On each side of the robot's centre launcher, a short front upright and a taller rear post need a diagonal between them, so that the post can't rock fore and aft. Both are 19.05 mm square tubes, their outer faces flush in one plane. Take the fixing point on the front upright as datum: the one on the post is 220.5 mm behind it and 317 mm above it. Each upright can take one M4 bolt through its middle. A 50 N shove on the post's top puts 100 N along the diagonal, pushing or pulling. It's used indoors, and the joint must come apart with hand tools. We need two a year.

The load reverses, so this has to be a strut and not just a tie. The fixings are 386 mm apart. A 15 x 1.5 mm aluminium strip over that length buckles at about 19 N. A 15.875 mm square 6063 tube with 1.5 mm walls (3,003 mm⁴) buckles at about 13.7 kN, and lies flat against both uprights.

It is sawn square to 402 mm, which leaves 7.9 mm beyond each hole's centre. The ends need no mitre, because the tube lies beside the uprights and doesn't butt against them.

Each end has one 4.5 mm hole through both walls for the M4 bolt; without the two holes the tube couldn't be bolted on. They are on the middle of the face, 386.1 mm apart and 7.9 mm from the ends. A single bolt is enough at each end, since the load runs along the tube. With no crush sleeve inside, the bolts are held to 1.2 N m. The piece is symmetrical, so the same one fits either side.

CAD program (FreeCAD, mm):

```python
"""Centre brace, drawn lying along X with its middle at the origin.

The brief's datum, the fixing point on the front upright, is at x = -193.1; the one on the post is at x = 193.1. The bolts run along Z.
"""

import math
import FreeCAD as App
import Part
from FreeCAD import Vector

T15 = 15.875
T20 = 19.05
WALL = 1.5  # tube wall
TOWER_Y = -103.5
HINGE_Z, CENTRE_DROP = 650, 95
SCREW_Y = 117
BRACE_FOOT = 100
BRACE_DOWN = 138  # brace's head under the hinge


def brace_length(a, b, section=T15):
    return round(math.dist(a, b) + section, 1)


def brace_ends(hinge_z):
    return (TOWER_Y, BRACE_FOOT), (SCREW_Y, hinge_z - BRACE_DOWN)


BOLT_HOLE = 4.5  # clears an M4 bolt
BOLT_X = math.dist(*brace_ends(HINGE_Z - CENTRE_DROP)) / 2  # fixing points from the middle

w, h, length = T15, T15, brace_length(*brace_ends(HINGE_Z - CENTRE_DROP))
outer = Part.makeBox(length, w, h, Vector(-length / 2, -w / 2, -h / 2))
inner = Part.makeBox(length + 2, w - 2 * WALL, h - 2 * WALL, Vector(-length / 2 - 1, WALL - w / 2, WALL - h / 2))
tube = outer.cut(inner)

depth = T15 + T20  # as deep as brace and upright together
holes = [Part.makeCylinder(BOLT_HOLE / 2, depth, Vector(x, 0, T15 / 2), Vector(0, 0, -1)) for x in (-BOLT_X, BOLT_X)]

result = tube.cut(holes)
Part.show(result)
```
